- One rocking wheel carrier of a mobile robot hangs on this part, which turns on a fixed 25 mm shaft.
- It joins a 12 mm steel plate with a 40 mm hole; the plate's inner face is the datum, 1 mm from the frame.
- Two flanged bronze bushes, 25 × 28 mm, enter from both ends: 15 mm deep, with flanges 35 mm across and 1 mm thick.
- A washer on the shaft's end stands 51.2 mm out from the datum.
- Load: up to 2,100 N across the shaft, with a tilting moment of 60 N m from wheel and caster.
- Motion: ±3.5°, now and then.
- Floor dust; 1,000 a year.

The tilting moment decides the length. I use all the room there is: 50 mm of boss and a 1 mm flange at the outer end leave 0.2 mm of play to the washer. The bush centres are then 35 mm apart, and the worse one carries 2,100 / 2 + 60,000 / 35 = 2,760 N. On 25 × 15 mm that is 7.4 MPa, easy for bronze that hardly moves.

It is turned from mild steel S235, because it has to be welded to a steel plate. A 39.7 mm spigot, as long as the plate is thick, centres it in the hole. The body is 44 mm across, so a small shoulder sets it square on the outer face and leaves a corner for the fillet weld. The wall round the finished 28 mm bore is 8 mm there. Chamfers at both ends of the bore lead the bushes in.

The bore is turned to 27 mm, not to its finished 28 mm: the fillet lies right over the inner bush's seat, and its heat can draw the bore in and out of round by more than the 0.021 mm that H7 allows for the press fit. Once the boss is welded to the plate, it is bored through to 28 H7 in one setting, so that both seats line up. The bore's chamfers are turned 1 mm wide, so that 0.5 mm of them is left after that.

CAD program (CadQuery, mm):

```python
"""Pivot boss."""

import cadquery as cq

PIVOT_BOSS = 44
BOSS_L = 50
ARM_T = 12
BORE, BORE_STOCK = 28, 1  # the stock is left for boring to H7 after welding


def make_pivot_boss():
    bore, lead = BORE - BORE_STOCK, 0.5 + BORE_STOCK / 2  # boring leaves 0.5 of each chamfer
    return (
        cq.Workplane("XY")
        .circle((PIVOT_BOSS - 4.3) / 2)
        .extrude(ARM_T)
        .faces(">Z")
        .workplane()
        .circle(PIVOT_BOSS / 2)
        .extrude(BOSS_L - ARM_T)
        .faces("<Z or >Z")
        .edges()
        .chamfer(1)
        .faces(">Z")
        .workplane()
        .hole(bore)
        .faces("<Z or >Z")
        .edges(cq.selectors.RadiusNthSelector(0))
        .chamfer(lead)
    )


result = make_pivot_boss()
```
